Between the body of a twin-bore air drive and the cylinder of its middle-stop unit sits a plate that closes the one and guides the other. Take the centre of the face toward the body as datum, y across and z up. The 40 mm bores, at up to 10 bar, end at y = ±30; 4 mm air ways arrive at y = 51, z = ±20.5, the upper one for the bore at +30, the lower for the one at −30. A 20 mm rod slides through on each bore's axis, with up to 490 N of side load, and its end draws back 9 mm behind the datum face, and at most 5 mm more while its return buffer gives. On the far side an oval piston, 99 × 39 mm, lands with up to 3.3 kN, and the room before it must breathe. Six M6 screws pass at y = ±36, z = ±28.5, and at (−10, 28.5) and (10, −28.5). Body and cylinder are both 120 × 70 mm outside, centred on the datum. Two 4 mm dowels stand 5 mm out of the body at (53, −29) and (−49, 29); the plate holds two more for the cylinder, at (53, 29) and (−49, −29). The cylinder's slot for size 8 proximity switches, in the top at y = 10, runs on through the plate. Yearly need: 400.

The plate is mostly holes from four sides, so it is milled from 6061 flat bar and anodised.

Each rod passes a seat for a plastic bush, 30 mm across and 18 long, then a pocket for a 20 × 28 × 5 lip seal. The bush carries 490 / (20 × 18) = 1.4 MPa. The seal lies behind it, because the rod's end draws back 9 mm, or 14 at the very most, and must not leave the lips, which start 19 mm deep. Bush and seal take 24 mm; a thickness of 32 leaves 8 mm as the wall that backs the seal and takes the piston's landing.

Two 5.2 mm cross ducts, 9 mm behind the datum face, lead each air way to its bore. They are drilled from both sides, and each mouth has a seat for a pressed-in ball. O-ring grooves surround both bores, and recesses surround both air ways. Two right-angled 4 mm vents open from the far face to the front side.

CAD program (build123d, mm):

```python
"""Adapter plate."""

import math
from build123d import *

BODY_W, BODY_H = 120, 70
EDGE = 1.5  # chamfer along the four edges that join the two large faces
SEAM = 0.3  # chamfer round each joint face
LEAD = 0.5  # lead-in of bush seats and rod holes
DRILL_POINT = 140
BORE_Y = 30
BORES = [(-BORE_Y, 0), (BORE_Y, 0)]
SLOT_NECK, SLOT_LIP, SLOT_W, SLOT_DEPTH = 5.2, 2, 6.6, 6.5  # T-slot for size 8 proximity switches
MODULE_SLOT_Y = 10
TIE_CLEAR = 6.6
TIE_Y, TIE_MID_Y, TIE_Z = 36, 10, 28.5
CAP_TIES = [(y, s * TIE_Z) for s in (1, -1) for y in (-TIE_Y, s * TIE_MID_Y, TIE_Y)]
MODULE_TIES = [(-y, z) for y, z in CAP_TIES]
DOWEL_D = 4
DOWEL_SLIP = 4.05
DOWEL_DEPTH = 7
CAP_DOWELS = BARREL_DOWELS = [(53, 29), (-49, -29)]  # unequal, so that the plate and its neighbours fit one way round only
ADAPTER_DOWELS = [(y, -z) for y, z in CAP_DOWELS]
DUCT_Z, CROSS_D = 20.5, 5.2
DUCT_Y, DUCT_D = 51, 4  # the two air ways that arrive from the body
DUCTS = [(DUCT_Y, DUCT_Z), (DUCT_Y, -DUCT_Z)]
FEED_Z = 18.5  # from a cross duct into a chamber
BALL_SEAT = 5.5
BALL_SEAT_DEPTH = 4.2
CORD_GROOVE = 2.7
CORD_DEPTH = 1.5
THIN_DEPTH = 1.15
FACE_GROOVE_R = 24.1
DUCT_RECESS = 8.2
CAP_FEEDS = [(-BORE_Y, FEED_Z), (BORE_Y, -FEED_Z)]
ADAPTER_L, ADAPTER_DUCT_X = 32, 9
ADAPTER_FEEDS = [(-y, z) for y, z in CAP_FEEDS]  # the upper duct feeds the bore at +30, the lower the one at -30
VENT_X, VENT_Z, VENT_MOUTH, VENT_MOUTH_DEPTH, VENT_D = 26, 13.5, 7, 1.5, 4
VENT_Y = -41
PLUNGER_D = 20
PLUNGER_BUSH, PLUNGER_SEAL = (PLUNGER_D, 30, 18), (PLUNGER_D, 28, 5)
BARB = 0.3
BARB_L = 2
BARB_ROOM = 0.1
SEAL_ROOM, ROD_ROOM = 1, 0.5
DOWN = (Align.CENTER, Align.CENTER, Align.MAX)


def on_end(x, way, spots):
    """Places (y, z) on the face across the body at x, which looks along way."""
    return Locations(*[Plane((x, y, z), x_dir=(0, 1, 0), z_dir=(way, 0, 0)) for y, z in spots])


def on_side(way, spots):
    """Places (x, z) on the front (-1) or the rear (1) side."""
    return Locations(*[Plane((x, way * BODY_W / 2, z), x_dir=(1, 0, 0), z_dir=(0, way, 0)) for x, z in spots])


def hole(d, depth, lead=0, lead_depth=None):
    """A hole into the face, with a chamfer at its mouth."""
    Cylinder(d / 2, depth, align=DOWN, mode=Mode.SUBTRACT)
    if lead:
        Cone(d / 2, d / 2 + lead, lead_depth or lead, align=DOWN, mode=Mode.SUBTRACT)


def drilled(d, depth):
    """A blind hole that ends in the drill's point."""
    hole(d, depth)
    with Locations((0, 0, -depth)):
        Cone(0, d / 2, d / 2 / math.tan(math.radians(DRILL_POINT / 2)), align=DOWN, mode=Mode.SUBTRACT)


def dowel_hole(d):
    hole(d, DOWEL_DEPTH + 1, SEAM)


def t_slot(at, turn):
    """Section of a sensor slot with its mouth at (y, z); unturned it opens upward."""
    with BuildSketch() as slot:
        with Locations(Location(at, turn)):
            Rectangle(SLOT_NECK, SLOT_DEPTH, align=(Align.CENTER, Align.MAX))
            with Locations((0, -SLOT_LIP)):
                Rectangle(SLOT_W, SLOT_DEPTH - SLOT_LIP, align=(Align.CENTER, Align.MAX))
    return slot.sketch


def plain_section():
    with BuildSketch() as section:
        Rectangle(BODY_W, BODY_H)
        chamfer(section.vertices(), EDGE)
    return section.sketch


def block(start, length):
    """A length of the plain section, with the edges of both joint faces broken."""
    with BuildPart() as part:
        extrude(Plane.YZ.offset(start) * plain_section(), amount=length)
        ends = part.faces().sort_by(Axis.X)
        chamfer(ends[0].edges() + ends[-1].edges(), SEAM)
    return part.part


def module_slot(length):
    extrude(Plane.YZ * t_slot((MODULE_SLOT_Y, BODY_H / 2), 0), amount=length, dir=(1, 0, 0), mode=Mode.SUBTRACT)


def air_face(x, way, feeds, reach, dowels):
    """The face toward the body: O-ring grooves, dowel holes, and holes that reach the cross ducts."""
    with BuildSketch(Plane.YZ.offset(x)) as grooves:
        with Locations(*BORES):
            Circle(FACE_GROOVE_R)
            Circle(FACE_GROOVE_R - CORD_GROOVE, mode=Mode.SUBTRACT)
    extrude(grooves.sketch, amount=CORD_DEPTH, dir=(-way, 0, 0), mode=Mode.SUBTRACT)
    with on_end(x, way, DUCTS):
        hole(DUCT_RECESS, THIN_DEPTH)
    with on_end(x, way, DUCTS + feeds):
        drilled(DUCT_D, reach + DUCT_D / 2)
    with on_end(x, way, dowels):
        dowel_hole(DOWEL_SLIP)


def barbed_seat(d, depth, lead):
    """The seat of an acetal ring, with the groove for its barb at the foot."""
    hole(d, depth, lead)
    with Locations((0, 0, BARB_L + BARB_ROOM - depth)):
        hole(d + 2 * (BARB + BARB_ROOM), BARB_L + BARB_ROOM)


def gland(bush, seal, length):
    """A rod's way through a block: the bush's seat, the seal's pocket behind it, then a clear hole."""
    barbed_seat(bush[1], bush[2], LEAD)
    hole(seal[1], bush[2] + seal[2] + SEAL_ROOM)
    hole(seal[0] + ROD_ROOM, length)


ducts = [(ADAPTER_DUCT_X, z) for _, z in DUCTS]
with BuildPart() as part:
    add(block(0, ADAPTER_L))
    module_slot(ADAPTER_L)
    with on_end(0, -1, BORES):
        gland(PLUNGER_BUSH, PLUNGER_SEAL, ADAPTER_L)
    with on_end(ADAPTER_L, 1, BORES):
        hole(PLUNGER_D + ROD_ROOM, LEAD, LEAD)
    with on_end(0, -1, MODULE_TIES):
        hole(TIE_CLEAR, ADAPTER_L)
    air_face(0, -1, ADAPTER_FEEDS, ADAPTER_DUCT_X, ADAPTER_DOWELS)
    with on_end(ADAPTER_L, 1, BARREL_DOWELS):
        dowel_hole(DOWEL_D)
    for way in (-1, 1):
        with on_side(way, ducts):
            hole(CROSS_D, BODY_W)
            hole(BALL_SEAT, BALL_SEAT_DEPTH)
    with on_side(-1, [(VENT_X, VENT_Z), (VENT_X, -VENT_Z)]):  # the room before the oval piston breathes here
        hole(VENT_MOUTH, VENT_MOUTH_DEPTH)
        with Locations((0, 0, -VENT_MOUTH_DEPTH)):
            hole(VENT_D, BODY_W / 2 + VENT_Y - VENT_MOUTH_DEPTH, (VENT_MOUTH - VENT_D) / 2, (VENT_MOUTH - VENT_D) / 2 / math.tan(math.radians(DRILL_POINT / 2)))
    with on_end(ADAPTER_L, 1, [(VENT_Y, VENT_Z), (VENT_Y, -VENT_Z)]):
        drilled(VENT_D, ADAPTER_L - VENT_X + VENT_D / 2)

result = part.part
```
